Please design the piece that hangs a 27 g camera gimbal from a drone's soft mounts and holds its top motor. Datum: the motor's upright axis; x sideways, y to the rear, z up.

- Motor: flange 12.85 mm across, 1.45 thick, top face at z 26; four M1.2 screws at radius 4.8, at 18°, 62°, 198° and 242° from +x. Its nose, 6 mm across, ends at z 27.8, its shaft at 28.4. Two flats, 6.8 mm apart, trim the flange; past one of them, at 130°, the motor's ribbon cable comes up, 1.4 mm wide.
- Turning arm below: top at z 22.4; from 12.5 mm behind the axis its cover reaches 23.4. Two lugs, 1 mm high, span ±21° about the rear; stop them at ±20° of travel.
- Soft mounts, 2.2 mm necks, 0.9 long: centres (±11.6, −5, 28.9), leaning 30° outward, and (±12.9, 9, 27.45), upright.
- Airframe's safety hook: 7 × 0.6 mm, from the front at z 27.3.
- Behind the motor: a circuit board 14.4 × 10.8 mm centred at y 25, a clamp, screwed at (±6.6, 16), for cables from the arm, and a rear guard with screws at (±12.9, 12.8) and (±6.1, 25).

300,000 a year.

One moulding can join the motor seat, four mounts and a cable deck, so I use glass-filled nylon, PA6-GF30, for stiffness in walls near 0.9 mm.

The motor sits in a round tier 15 mm across, whose lower edge at z 22.7 clears the arm by 0.3 mm. A recess of ±41° in that edge gives the ±21° lugs their ±20°. The middle is open, 6.4 mm wide, for the nose.

A deck 14.8 mm wide and 0.9 thick runs back to y 30.5. Rails along its edges stiffen it, and a window lets cables pass down to the arm. Ears carry 2 mm eyes, which squeeze the 2.2 mm necks of the rear mounts by about 0.1 mm a side. The front eyes run upright through a 30° slope, so they do this only across it. Along it they measure 2.3 mm: at each face one edge bites about 0.2 mm into the neck, and the opposite edge stands about 0.3 mm clear.

At the front a bridge has a 7.7 × 0.8 mm slot for the hook. The tool opens along the motor's axis, and only this slot needs a slide.

The part in CadQuery (millimetres):

```python
"""Bracket."""

import math
import cadquery as cq

YAW_TRAVEL = 20
SEAM = 0.3  # running gap between two links
FINE_LEAD_IN = 0.15
MOULD_WALL = 0.85
LUG_HIGH = 1
YAW_LUGS = 21
FLANGE_SEAT, FLANGE_T, FLANGE_FLAT = 13, 1.45, 3.4
SCREW_CIRCLE, SCREW_ANGLES, SCREW_WEB = 4.8, (22, 158, 202, 338), 0.8
SCREW_CLEAR = 1.4
HEAD_D = 2.1
PILOT_D = 1
DRUM_D = 15  # the round tier that houses the motor
ARM_TOP = 22.4
TIER_UNDER, YAW_FACE, TIER_TOP = ARM_TOP + SEAM, 26, 26.9
HUB_WINDOW_D, RIBBON_GATE = 6.4, 2.8
BRIDGE_W, BRIDGE_TOP, BRIDGE_SLOT_W, BRIDGE_SLOT_H = 11.2, 28.6, 7.7, 0.8
DECK_W, DECK_UNDER, DECK_TOP, DECK_END, RAIL_UNDER, RAIL_END = 14.8, 25.6, 26.5, 30.5, 23.8, 22.8  # deck behind the yaw motor, with window and clamp bar
WINDOW_W, WINDOW_END = 7.2, 14.4
CLAMP_Y = 16
CLAMP_W = 3
CLAMP_SCREW_X = 6.6
DECK_SCREW = (6.1, 25)  # the rear guard's rear screws
EAR_ROOT, EAR_TOP, EAR_W = 5.8, 30.3, 2.6
FRONT_EYE, DAMPER_LEAN = (11.6, -5, 28.9), 30
REAR_EYE = (12.9, 9, 27.45)
EYE_D, EYE_T, EYE_HOLE = 3.7, 0.9, 2
POST_Y = 12.8
YAW_CLOCK = 40  # turns this motor's screws and ribbon gate
FAR = 50  # beyond any piece
SIDES = (1, -1)


def polar(r, angle):
    return r * math.cos(math.radians(angle)), r * math.sin(math.radians(angle))


def tan(angle):
    return math.tan(math.radians(angle))


def outline(*corners):
    """A polygon through corners (u, v) or (u, v, fillet radius)."""
    points = [corner[:2] for corner in corners]
    shape = cq.Sketch().polygon([*points, points[0]])
    for u, v, radius in (corner for corner in corners if len(corner) == 3):
        shape = shape.vertices(cq.selectors.NearestToPointSelector((u, v, 0))).fillet(radius).reset()
    return shape


def symmetric(*corners):
    """The outline whose right half runs through the corners."""
    return outline(*corners, *[(-u, *rest) for u, *rest in reversed(corners)])


def level(z):
    """Workplane (x, y) that faces up."""
    return cq.Workplane("XY", origin=(0, 0, z))


def across(y):
    """Workplane (x, z) that faces forward."""
    return cq.Workplane("XZ", origin=(0, y, 0))


def pins(d, spots, z=0, height=FAR):
    """Upright cylinders on the level z."""
    return level(z).pushPoints(spots).circle(d / 2).extrude(height)


def turned(*corners):
    """A solid of revolution about z through corners (radius, z)."""
    return across(0).polyline(corners).close().revolve(360, (0, 0, 0), (0, 1, 0))


YAW_SCREW_SPOTS = [polar(SCREW_CIRCLE, angle + YAW_CLOCK) for angle in SCREW_ANGLES]
DECK_SCREW_SPOTS = [(side * DECK_SCREW[0], DECK_SCREW[1]) for side in SIDES]


def front_ear():
    """A post on the tier's side, and an arm that slopes down to the front damper's eye."""
    x, y, z = FRONT_EYE
    slope, rise, tip = tan(DAMPER_LEAN), EYE_T / 2 / math.cos(math.radians(DAMPER_LEAN)), x + EYE_D
    under = EAR_TOP - EYE_T
    side_view = outline(
        (EAR_ROOT - 0.1, YAW_FACE), (DRUM_D / 2 + 0.05, YAW_FACE), (DRUM_D / 2 + 0.6, under, 0.3),
        (x - (under - z + rise) / slope, under, 1), (tip, z - rise - EYE_D * slope), (tip, z + rise - EYE_D * slope),
        (x - (EAR_TOP - z - rise) / slope, EAR_TOP, 1.9), (EAR_ROOT + 0.3, EAR_TOP, 0.4),
    )
    plan = (
        level(0)
        .polyline([
            (EAR_ROOT - 1, -EAR_W / 2), (DRUM_D / 2 - 0.6, -EAR_W / 2), (x - 1.1, y - 0.7),
            (x + 1.1, y + 0.7), (DRUM_D / 2 + 0.7, EAR_W / 2), (EAR_ROOT - 1, EAR_W / 2),
        ])
        .close()
        .extrude(FAR)
        .union(pins(EYE_D, [(x, y)]))
        .cut(pins(EYE_HOLE, [(x, y)]))
    )
    return across(0).placeSketch(side_view).extrude(FAR, both=True).intersect(plan)


def rear_ear():
    """An arm from the deck's edge to a pad with the rear damper's eye and the rear guard's screw."""
    x, y, z = REAR_EYE
    edge, under, top = DECK_W / 2, z - EYE_T / 2, z + EYE_T / 2
    middle = (y + POST_Y) / 2
    arm = across(y).placeSketch(outline(
        (edge - 1.6, DECK_UNDER), (edge, DECK_UNDER), (edge + 0.5, under - 0.4), (x - 1.5, under), (x - 1.5, top), (edge - 0.6, top, 0.5),
    )).extrude(EAR_W / 2, both=True)
    pip = level(under).moveTo(x + EYE_D / 2, middle).slot2D(1.1, 0.9).extrude(EYE_T)  # travel-limiting pip
    pad = (
        level(under)
        .moveTo(x, middle)
        .slot2D(POST_Y - y + EYE_D, EYE_D, 90)
        .extrude(EYE_T)
        .union(pip)
        .cut(pins(EYE_HOLE, [(x, y)]))
        .cut(pins(SCREW_CLEAR, [(x, POST_Y)]))
    )
    return arm.union(pad)


def bridge_slot():
    return across(0).moveTo(0, TIER_TOP + BRIDGE_SLOT_H / 2).slot2D(BRIDGE_SLOT_W, BRIDGE_SLOT_H).extrude(FAR)


def yaw_ribbon_gate():
    """The way up to the deck for the motor's ribbon cable"""
    plan = symmetric((RIBBON_GATE / 2, FLANGE_FLAT + 0.8, 0.4), (RIBBON_GATE / 2, DRUM_D / 2 + 0.3, 0.4))
    gate = level(YAW_FACE - FLANGE_T - 0.05).placeSketch(plan).extrude(EAR_TOP - YAW_FACE)
    return gate.rotate((0, 0, 0), (0, 0, 1), YAW_CLOCK)


radius, clamp_spots = DRUM_D / 2, [(side * CLAMP_SCREW_X, CLAMP_Y) for side in SIDES]

# catches the airframe's hook if a damper tears
bridge = (
    turned((radius - 1.1, YAW_FACE), (radius, YAW_FACE), (radius - 0.05, BRIDGE_TOP), (radius - 1, BRIDGE_TOP))
    .intersect(
        across(0)
        .placeSketch(symmetric((BRIDGE_W / 2, YAW_FACE), (BRIDGE_W / 2 - 0.2, BRIDGE_TOP, 1.7)))
        .extrude(FAR)
    )
    .cut(bridge_slot())
)

# edge rails and screw bosses
rails = (
    level(RAIL_UNDER)
    .pushPoints([(side * (DECK_W - MOULD_WALL) / 2, RAIL_END / 2) for side in SIDES])
    .rect(MOULD_WALL, RAIL_END)
    .extrude(DECK_TOP - RAIL_UNDER)
    .union(pins(CLAMP_W, clamp_spots, RAIL_UNDER, DECK_TOP - RAIL_UNDER))
)
window = level(0).placeSketch(symmetric((WINDOW_W / 2, 0), (WINDOW_W / 2, WINDOW_END, 0.8))).extrude(FAR)
deck = (
    level(DECK_UNDER)
    .placeSketch(symmetric((DECK_W / 2, 0), (DECK_W / 2, DECK_END, 1.5)))
    .extrude(DECK_TOP - DECK_UNDER)
    .union(rails)
    .cut(window)
    .cut(pins(DRUM_D - 1, [(0, 0)]))
    .cut(pins(SCREW_CLEAR, DECK_SCREW_SPOTS))
    .cut(pins(PILOT_D, clamp_spots))
)

bracket = turned(
    (FLANGE_SEAT / 2 + FINE_LEAD_IN, TIER_UNDER), (radius - 0.05, TIER_UNDER), (radius, YAW_FACE), (radius - 0.9, TIER_TOP),
    (HUB_WINDOW_D / 2, TIER_TOP), (HUB_WINDOW_D / 2, YAW_FACE), (FLANGE_SEAT / 2, YAW_FACE), (FLANGE_SEAT / 2, YAW_FACE - FLANGE_T),
).union(bridge).union(deck)
for ear in (front_ear(), rear_ear()):
    bracket = bracket.union(ear).union(ear.mirror("YZ"))

# yaw stops
yaw_stops = (
    level(ARM_TOP)
    .polyline([(0, 0), *[polar(DRUM_D, 90 + k * (YAW_TRAVEL + YAW_LUGS)) for k in (-1, 0, 1)]])
    .close()
    .extrude(LUG_HIGH + SEAM)
)
bracket = (
    bracket
    .cut(yaw_ribbon_gate())
    .cut(yaw_stops)
    .cut(pins(SCREW_CLEAR, YAW_SCREW_SPOTS, YAW_FACE, SCREW_WEB))
    .cut(pins(HEAD_D + 0.2, YAW_SCREW_SPOTS, YAW_FACE + SCREW_WEB, TIER_TOP - YAW_FACE - SCREW_WEB))
)

result = bracket
```
